This is the body of a three-jaw pneumatic gripper, 150 a year, holding the cylinder and guiding the jaws in workshop dust. Measured up from its joint face, a piston for a 198 mm bore rises 30 mm to stop at 48 mm; its 45 mm rod carries a wedge head, 64 mm across with three 26 mm arms to 63.5 mm radius, that works between 62 and 112 mm; and three jaws 120° apart, 38 mm wide, lie between 72 and 116 mm, their tips moving from 115 to 145 mm radius, with three ribs a side (6.5 mm high, 15° flanks) at 81, 91.5 and 102 mm. A 240 mm cover with eight M8 screws closes the joint face, three M12 mounting bolts pass through midway between the jaws, all on 109 mm radius, air at up to 6.5 bar comes through two G1/4 hoses, and the wedge lifts each jaw with up to 10 kN. That includes springs between cover and piston, which push the piston up with 6.2 kN at the top of its stroke and 10.1 kN at the bottom, so the cover comes off only in a press or on three M12 rods through the mounting holes. Two 6 mm pins centre the cover, and a plate 100 mm across and 2 mm thick, held by three M3 screws, covers the wedge head. Under two of the jaws stand M8 inductive switches that sense cams in the jaws, each in a holder with two M4 screws in the barrel; two 4 mm magnetic switches sense the piston, and an M8x1 nipple takes grease for the guides. The head also carries a type plate and, as options, a pressure star, whose three guides sit in 22.5 mm holes 45 mm deep, each kept in by an M5 screw, and a dust cover on six M5 screws.

Pressure, sliding jaws and tapped holes in one body call for a strong, light metal with a hard skin: 7075-T6, hard anodised. At 150 a year it is turned from billet and milled.

The anodising grows 0.015 mm on each face, so the bore is cut to 198.03 mm and the rod hole and guides are widened likewise. The head is 290 mm across, which guides the open jaws out to their tips; the barrel below stays at 240 mm to match the cover.

Between cylinder and wedge stands a 13 mm wall. A 12 mm boss under it lengthens the rod's bearing to 17.5 mm below the seal groove. Closed, each jaw is guided from the wedge's room at 33 mm radius to its tip at 115 mm, so 10 kN over six flanks, each bearing on about 6 mm, averages 10,000 / (6 × 6 × 82) = 3.4 MPa.

Three flats between the jaws have ledges at 77 mm, where the M12 heads can be reached from above.

The part in FreeCAD (millimetres):

```python
"""Housing."""

import FreeCAD as App
import Part
from FreeCAD import Vector
import math

JAW_ANGLES = (90, 210, 330)
FLAT_ANGLES = (270, 30, 150)
SENSOR_ANGLES = JAW_ANGLES[1:]
PORT_A, PORT_B = 255, 285  # A opens, B closes
SCREW_ANGLES = (17, 63, 117, 163, 197, 243, 297, 343)
PIN_ANGLES = (90, 225)  # uneven, so that the cover goes on one way only
SWITCH_ANGLE = 45  # magnetic switches
EDGE, MOUTH = 0.5, 0.3  # broken edges, and chamfers of holes
REAM_STOCK, REAM_ROOM = 0.2, 1.5  # dowel holes are drilled so much smaller and deeper
POINT_ANGLE = 140  # of the drills
PITCH = {3: 0.5, 4: 0.7, 5: 0.8, 8: 1.25, 12: 1.75, 16: 2}
TAP_DRILL = {3: 2.5, 4: 3.3, 5: 4.2, 8: 6.8, 12: 10.2, 16: 14}
CLEAR = {3: 3.4, 4: 4.5, 8: 9, 12: 13, 16: 17.5}  # clearance holes
COAT_UM = 30  # hard anodising of the housing
GROWTH = COAT_UM / 2000  # half of it grows outward, so the bore, the rod's bearing and the guides are cut so much wider on each face
BARREL_D, BARREL_H = 240, 52
HEAD_D, HOUSING_H, HEAD_EDGE = 290, 115, 0.7
FLAT_R, LEDGE_Z, WALL_R, LEDGE_FILLET = 120.5, 77, 109, 1
BEVEL_W, BEVEL_ANGLE = 7.5, 30
BEVEL_H = BEVEL_W / math.tan(math.radians(BEVEL_ANGLE))
BOLT_R, NICHE_D = 109, 22  # three M12 mounting bolts; the cover's screws and pins share their circle
BORE_D, BORE_H = 198, 48  # 4 bar gives 11.7 kN on the rod side, against 10.1 kN of the closed springs and about 0.6 kN of the seals
LEAD_H, LEAD_W = 2, 0.7  # lead-in wherever a seal passes, wider than the seal stands proud
SEAL_GROOVE_W = 4.2
ROD_D = 45
BOSS_D, BOSS_H = 55, 12  # the rod's bearing, 17.5 long, hangs into the bore, where a jaw's thrust crosses the axis; the seal above it keeps dirt out
ROD_GROOVE_D, ROD_GROOVE_Z = 51.2, 54  # for X-ring AS568-224
ROOM_D, ROOM_Z = 66, 61  # the hook's room
ARM_ROOM_W, ARM_ROOM_R, ARM_ROOM_CORNER = 32, 68, 9
RECESS_D, RECESS_Z = 100.5, 113
STAR_R, STAR_D, STAR_DEPTH, STAR_SEAT_D, STAR_SEAT_DEPTH = 72, 22.5, 45, 29, 5  # for the guides of the optional pressure star
LABEL_R, LABEL_Y, LABEL_L, LABEL_W, LABEL_DEPTH = 74, 43.5, 44, 12, 0.4  # oblong recess in the top, for the type plate
STAR_SCREW_Z = 99  # M5, for the screws that keep those guides in
DUST_ANGLES, DUST_Z, DUST_DEPTH = [a + way * 13.5 for a in JAW_ANGLES for way in (-1, 1)], 93, 7  # M5, for the optional dust cover
M5_MOUTH = 0.8
PORT_Z, PORT_SPOT_D, PORT_SPOT_R = 21.5, 26, 119
PORT_D = 13.16
PORT_CORE = 11.8
PORT_THREAD = 10
PORT_DEPTH = 14
AIR_R, AIR_D = 106, 5  # upright drillings behind the ports
AIR_SLOT_D, AIR_SLOT_W = 45, 3  # sawn from inside to meet them
AIR_SLOT_R = AIR_R + 1 - AIR_SLOT_D / 2
GREASE_Y, GREASE_Z, GREASE_SEAT_D, GREASE_SEAT_R = -17, 65, 16, 108
GREASE_PITCH, GREASE_THREAD, GREASE_END_R = 1, 8, 28  # M8x1 for DIN 71412
SENSOR_R, SENSOR_HOLE_D = 110, 8.2  # for flush M8x1 inductive switches with a range of 1.5 or 2, under the front jaws
SENSOR_STOP, SENSOR_WINDOW_D = 0.5, 6.5  # a switch's rim seats on a shoulder so far under the slot's floor, 1 from its cam
CHANNEL_R, CHANNEL_W = 107, 16  # for their leads
NOTCH_W, NOTCH_R, NOTCH_CORNER = 28, 109, 8.5
C_SLOT_D, C_SLOT_R, C_SLOT_Y, C_SLOT_H = 4.2, 107.5, 3, 47  # C-slots for 4 mm magnetic switches
COVER_THREAD = 19
PIN_D = 6
PIN_DEPTH = 10.5
PIN_SLOT_L, PIN_SLOT_PLAY, PIN_SLOT_ANGLE = 7, 0.03, sum(PIN_ANGLES) / 2 + 90  # the second pin stands in a slot that points at the first
JAW_W = 38
JAW_H = 44
JAW_Z = HOUSING_H + 1 - JAW_H
RIB_ZS, RIB_H, RIB_ROOT, RIB_ANGLE = (9, 19.5, 30), 6.5, 7, 15
FLANK_PLAY, SIDE_PLAY, TIP_PLAY = 0.05, 0.3, 0.5  # a flank's play after anodising, 0.015 to 0.085 at the limits
FLANK_GAP = FLANK_PLAY + GROWTH
FLOOR_Z = JAW_Z - SIDE_PLAY  # of the slots
SEAM_EDGE = 0.3
PLATE_SCREW_R = 40.5
PLATE_THREAD = 8
HOLDER_H = 18
HOLDER_Z = 33
HOLDER_SCREW_Y = 15
HOLDER_THREAD = 10
X, Y, Z = Vector(1, 0, 0), Vector(0, 1, 0), Vector(0, 0, 1)


def polar(r, angle, y=0):
    """The point r along the ray at that angle and y to its left."""
    a = math.radians(angle)
    return r * math.cos(a) - y * math.sin(a), r * math.sin(a) + y * math.cos(a)


def upward(r, angles, z, y=0):
    """Places on a face that looks up."""
    return [App.Placement(Vector(*polar(r, a, y), z), App.Rotation(Z, a)) for a in angles]


def downward(r, angles, z, y=0):
    """Places on a face that looks down."""
    return [place * App.Placement(Vector(), App.Rotation(X, 180)) for place in upward(r, angles, z, y)]


def outward(r, angles, z, y=0):
    """Places on a face that looks away from the centre line."""
    return [place * App.Placement(Vector(), App.Rotation(Y, 90)) for place in upward(r, angles, z, y)]


def cut_at(shape, tool, places):
    """The shape without the tool at each of those places."""
    for place in places:
        shape = shape.cut(tool.transformed(place.toMatrix()))
    return shape.removeSplitter()


def point_length(d):
    return d / 2 / math.tan(math.radians(POINT_ANGLE / 2))


def drill_depth(size, thread):
    """A tapped hole is drilled two and a half pitches past its thread."""
    return thread + 2.5 * PITCH[size]


def polygon(corners):
    """A flat face with those corners."""
    return Part.Face(Part.makePolygon(corners + corners[:1]))


def turned(outline):
    """A solid of revolution about z from (radius, height) corners."""
    return polygon([Vector(r, 0, z) for r, z in outline]).revolve(Vector(), Z, 360)


def slot(length, width, height):
    """An upright oblong along x, centred on the origin."""
    r = width / 2
    x = length / 2 - r
    outline = Part.Wire([
        Part.LineSegment(Vector(-x, -r, 0), Vector(x, -r, 0)).toShape(),
        Part.Arc(Vector(x, -r, 0), Vector(x + r, 0, 0), Vector(x, r, 0)).toShape(),
        Part.LineSegment(Vector(x, r, 0), Vector(-x, r, 0)).toShape(),
        Part.Arc(Vector(-x, r, 0), Vector(-x - r, 0, 0), Vector(-x, -r, 0)).toShape(),
    ])
    return Part.Face(outline).extrude(Vector(0, 0, height))


def rounded_box(length, width, corner, height):
    """A box from the origin along x, with its upright edges rounded."""
    box = Part.makeBox(length, width, height, Vector(0, -width / 2, 0))
    return box.makeFillet(corner, [e for e in box.Edges if e.BoundBox.ZLength > height / 2])


def hole(*steps, mouth=0, point=True, above=0):
    """A hole that runs down from z = 0 in (diameter, depth) steps, with a chamfer at its mouth and a drill's point."""
    r = steps[0][0] / 2
    outline = [(0, above), (r + mouth + above * bool(mouth), above)]
    top = mouth
    for k, (d, depth) in enumerate(steps):
        outline += [(d / 2, -top), (d / 2, -depth)] if k or mouth else [(d / 2, -depth)]
        top = depth
    return turned(outline + [(0, -top - point * point_length(steps[-1][0]))])


def tapped(size, thread, mouth=0.2, above=0):
    """A blind metric thread."""
    return hole((size, thread), (TAP_DRILL[size], drill_depth(size, thread)), mouth=mouth, above=above)


def reamed(d, depth, tight=0, mouth=MOUTH):
    """A blind dowel hole."""
    return hole((d - tight, depth), (d - REAM_STOCK, depth + REAM_ROOM), mouth=mouth)


def rib_half(y, play=0):
    """Half the thickness of a rib, y from the jaw's middle plane."""
    return RIB_ROOT / 2 + play - (y - JAW_W / 2) * math.tan(math.radians(RIB_ANGLE))


def toothed_side(side, tip, play):
    """The corners of three ribs or grooves, from the lowest up."""
    return [(y, z + way * rib_half(y, play)) for z in RIB_ZS for y, way in ((side, -1), (tip, -1), (tip, 1), (side, 1))]


def both_sides(half):
    return half + [(-y, z) for y, z in reversed(half)]


def flat_cut():
    """What is milled away on one side of the head: flat, ledge, bevel and the niche for a bolt's head."""
    section = [(FLAT_R, BARREL_H - 1), (HEAD_D, BARREL_H - 1), (HEAD_D, HOUSING_H), (WALL_R - BEVEL_W, HOUSING_H), (WALL_R, HOUSING_H - BEVEL_H),
               (WALL_R, LEDGE_Z), (FLAT_R - EDGE, LEDGE_Z), (FLAT_R, LEDGE_Z - EDGE)]
    cut = polygon([Vector(x, -HEAD_D / 2, z) for x, z in section]).extrude(Vector(0, HEAD_D, 0))
    corner = Vector(WALL_R, 0, LEDGE_Z)
    cut = cut.makeFillet(LEDGE_FILLET, [e for e in cut.Edges if e.CenterOfMass.distanceToPoint(corner) < 0.01])
    niche = Part.makeCylinder(NICHE_D / 2, HOUSING_H - LEDGE_Z, Vector(BOLT_R, 0, LEDGE_Z))
    niche = niche.makeFillet(LEDGE_FILLET, [e for e in niche.Edges if abs(e.CenterOfMass.z - LEDGE_Z) < 0.01])
    return cut, niche


def guide_cut():
    """One toothed slot, with the pocket in its floor that an arm of the hook sinks into."""
    side, top = JAW_W / 2 + SIDE_PLAY, HOUSING_H - JAW_Z
    half = [(side, -SIDE_PLAY), *toothed_side(side, JAW_W / 2 + RIB_H + TIP_PLAY, FLANK_GAP), (side, top - EDGE), (side + EDGE, top)]
    cut = polygon([Vector(0, y, JAW_Z + z) for y, z in both_sides(half)]).extrude(Vector(HEAD_D, 0, 0))
    pocket = rounded_box(ARM_ROOM_R, ARM_ROOM_W, ARM_ROOM_CORNER, JAW_Z - ROOM_Z).translated(Vector(0, 0, ROOM_Z))
    return cut.fuse(pocket).removeSplitter()


def housing_inside():
    """(radius, height) from the joint face up the bore and through the rod's hole."""
    bore, rod, groove, boss, end = BORE_D / 2 + GROWTH, ROD_D / 2 + GROWTH, ROD_GROOVE_D / 2 + GROWTH, BOSS_D / 2, BORE_H - BOSS_H
    return [(bore + LEAD_W, 0), (bore, LEAD_H), (bore, BORE_H), (boss, BORE_H), (boss, end), (rod + EDGE, end), (rod, end + EDGE), (rod, ROD_GROOVE_Z),
            (groove, ROD_GROOVE_Z), (groove, ROD_GROOVE_Z + SEAL_GROOVE_W), (rod, ROD_GROOVE_Z + SEAL_GROOVE_W), (rod, ROOM_Z - EDGE), (rod + EDGE, ROOM_Z)]


barrel, head = BARREL_D / 2, HEAD_D / 2
housing = turned([*housing_inside(), (ROOM_D / 2, ROOM_Z), (ROOM_D / 2, RECESS_Z - EDGE), (ROOM_D / 2 + EDGE, RECESS_Z), (RECESS_D / 2, RECESS_Z),
                  (RECESS_D / 2, HOUSING_H), (head - HEAD_EDGE, HOUSING_H), (head, HOUSING_H - HEAD_EDGE), (head, BARREL_H + HEAD_EDGE),
                  (head - HEAD_EDGE, BARREL_H), (barrel, BARREL_H), (barrel, SEAM_EDGE), (barrel - SEAM_EDGE, 0)])

# Head: flats, guides and the holes in its top
for cut in flat_cut():
    housing = cut_at(housing, cut, upward(0, FLAT_ANGLES, 0))
housing = cut_at(housing, guide_cut(), upward(0, JAW_ANGLES, 0))
housing = cut_at(housing, hole((CLEAR[12], LEDGE_Z), mouth=MOUTH), upward(BOLT_R, FLAT_ANGLES, LEDGE_Z))
star_hole = hole((STAR_SEAT_D, STAR_SEAT_DEPTH), (STAR_D, STAR_DEPTH), mouth=EDGE, point=False)
housing = cut_at(housing, star_hole, upward(STAR_R, FLAT_ANGLES, HOUSING_H))
housing = cut_at(housing, tapped(3, PLATE_THREAD), upward(PLATE_SCREW_R, FLAT_ANGLES, RECESS_Z))
label = slot(LABEL_L, LABEL_W, -LABEL_DEPTH)
label.translate(Vector(*polar(LABEL_R, FLAT_ANGLES[0], LABEL_Y), HOUSING_H))
housing = housing.cut(label).removeSplitter()

# Head: holes in its sides
star_screw = hole((5, BOLT_R - NICHE_D / 2 - STAR_R), mouth=M5_MOUTH, above=1.5, point=False)
housing = cut_at(housing, star_screw, outward(BOLT_R - NICHE_D / 2, FLAT_ANGLES, STAR_SCREW_Z))
housing = cut_at(housing, tapped(5, DUST_DEPTH, M5_MOUTH, above=1), outward(head, DUST_ANGLES, DUST_Z))
seat = FLAT_R - GREASE_SEAT_R
grease_hole = hole((GREASE_SEAT_D, seat), (8, seat + GREASE_THREAD), (8 - GREASE_PITCH, FLAT_R - GREASE_END_R), mouth=MOUTH)
housing = cut_at(housing, grease_hole, outward(FLAT_R, FLAT_ANGLES[:1], GREASE_Z, GREASE_Y))

# Air: A goes down into the cover, B up to the roof of the bore
ports = outward(PORT_SPOT_R, (PORT_A, PORT_B), PORT_Z)
housing = cut_at(housing, Part.makeCylinder(PORT_SPOT_D / 2, 2), ports)
housing = cut_at(housing, hole((PORT_D, PORT_THREAD), (PORT_CORE, PORT_DEPTH)), ports)
housing = cut_at(housing, hole((AIR_D, PORT_Z)), downward(AIR_R, [PORT_A], 0))
housing = cut_at(housing, hole((AIR_D, BORE_H + 1)), downward(AIR_R, [PORT_B], 0))
housing = cut_at(housing, Part.makeCylinder(AIR_SLOT_D / 2, AIR_SLOT_W), upward(AIR_SLOT_R, [PORT_B], BORE_H - AIR_SLOT_W))

# Switches
length = 3 * CHANNEL_W
housing = cut_at(housing, slot(length, CHANNEL_W, BARREL_H), upward(CHANNEL_R + length / 2, SENSOR_ANGLES, 0))
housing = cut_at(housing, rounded_box(length, NOTCH_W, NOTCH_CORNER, BARREL_H), upward(NOTCH_R, [SWITCH_ANGLE], 0))
sensor_hole = hole((SENSOR_HOLE_D, FLOOR_Z - SENSOR_STOP), (SENSOR_WINDOW_D, JAW_Z), point=False)
housing = cut_at(housing, sensor_hole, downward(SENSOR_R, SENSOR_ANGLES, 0))
for y in (-1, 1):
    housing = cut_at(housing, hole((C_SLOT_D, C_SLOT_H)), downward(C_SLOT_R, [SWITCH_ANGLE], 0, y * C_SLOT_Y))
    housing = cut_at(housing, tapped(4, HOLDER_THREAD, mouth=0), outward(barrel, SENSOR_ANGLES, HOLDER_Z + HOLDER_H / 2, y * HOLDER_SCREW_Y))

# Joint face
housing = cut_at(housing, tapped(8, COVER_THREAD), downward(BOLT_R, SCREW_ANGLES, 0))
housing = cut_at(housing, reamed(PIN_D, PIN_DEPTH), downward(BOLT_R, PIN_ANGLES[:1], 0))
pin_place = App.Placement(Vector(*polar(BOLT_R, PIN_ANGLES[1]), 0), App.Rotation(Z, PIN_SLOT_ANGLE))
housing = cut_at(housing, slot(PIN_SLOT_L, PIN_D + PIN_SLOT_PLAY, PIN_DEPTH), [pin_place])

result = housing
Part.show(result)
```
